- Job: inside a drone's wing, holds the inner end of a round spar within a larger box spar. A second support sits 171 mm further out.
- Datum: centre of the box, at the block's inboard face.
- Box: 66 x 36 mm inside, bonded carbon walls 2 mm thick. Its size may vary by 0.3 mm.
- Round spar: 30 mm across. Its axis lies 15 mm ahead of the centre at the datum and sweeps aft by 2.5 degrees going outward.
- Leads up to 6 mm thick run past behind the spar, in a bundle about 16 wide and 22 high, centred about 23 mm aft.
- At 3 g the spar presses up or down with 2.6 kN.
- It is glued in and never opened again.
- 60 a year.

Between the tube and the box the block works mostly in compression. Over 30 mm of diameter and 16 mm of length the pressure is 5.4 MPa, which sintered PA12 bears easily. Printing also gives the slanted bore without a fixture.

The load has to end in the box's upright walls. The flat wall above or below the spar is 2 mm thick over a span of 66 mm; alone it would bend at about 400 MPa, too much for carbon with no fibres straight across. So the glue at the front wall, the nearer one, must take about 1.9 kN in shear, or 3.4 MPa over 35 by 16 mm. Roughen both faces there, fill that joint fully, and prove it on a sample before flight.

The bore is 30.15 mm wide and leans 2.5 degrees, in line with the second support. The two together set the sweep; in this block alone the play would let the spar swing half a degree either way. Sintering holds only about 0.3 mm, so a tight bore is sanded until the spar slides in. About 2.4 mm of nylon remains above and below the spar.

Outside it measures 65 by 35 mm, a millimetre less than the box, so that it still slides into a tight one. It sits off centre to rest on the rear wall, and a gap-filling glue takes the rest. Chamfers of 0.8 mm along its edges clear the box's corners. Those of 0.3 mm lie round the outboard end, which goes in last, so it is the play that eases the block in.

A window 19 by 29 mm passes the leads, with 11 mm of solid nylon left between it and the bore.

The part in OpenSCAD (millimetres):

```openscad
// Inner spar block.

$fn = 96;

BOND = 0.15;
BOX_Y = 183;
BOX_W = 70;
BOX_H = 40;
BOX_WALL = 2;
BLOCK_PLAY = 1;
OUTER_SPAR_D = 30;
OUTER_SPAR_L = 1310;
OUTER_SPAR_Y = 168;  // where it starts in the box
OUTER_SPAR_SWEEP = 2.5;
SPAR_BLOCK_L = 16;
BLOCK_WINDOW = [204.5, 19, 29];
eps = 0.01;

// Rectangle with its corners cut by c.
module chamfered_rectangle(w, h, c) {
    hull() {
        square([w - 2 * c, h], center = true);
        square([w, h - 2 * c], center = true);
    }
}

// Fills the box spar, but for a window for the leads.
module box_block(length, window) {
    w = BOX_W - 2 * BOX_WALL - BLOCK_PLAY;
    h = BOX_H - 2 * BOX_WALL - BLOCK_PLAY;
    top_chamfer = 0.3;

    difference() {
        translate([BLOCK_PLAY / 2 - BOND, 0, 0])
            hull() {
                linear_extrude(length - top_chamfer)
                    chamfered_rectangle(w, h, 0.8);
                linear_extrude(length)
                    offset(delta = -top_chamfer)
                        chamfered_rectangle(w, h, 0.8);
            }
        translate([window[0] - BOX_Y, 0, -eps])
            linear_extrude(length + 2 * eps)
                square([window[1], window[2]], center = true);
    }
}

difference() {
    box_block(SPAR_BLOCK_L, BLOCK_WINDOW);
    // x aft, z outward
    translate([OUTER_SPAR_Y - BOX_Y, 0, 0])
        rotate([0, OUTER_SPAR_SWEEP, 0])
            translate([0, 0, -5])
                cylinder(d = OUTER_SPAR_D + BOND, h = OUTER_SPAR_L + 5);
}
```
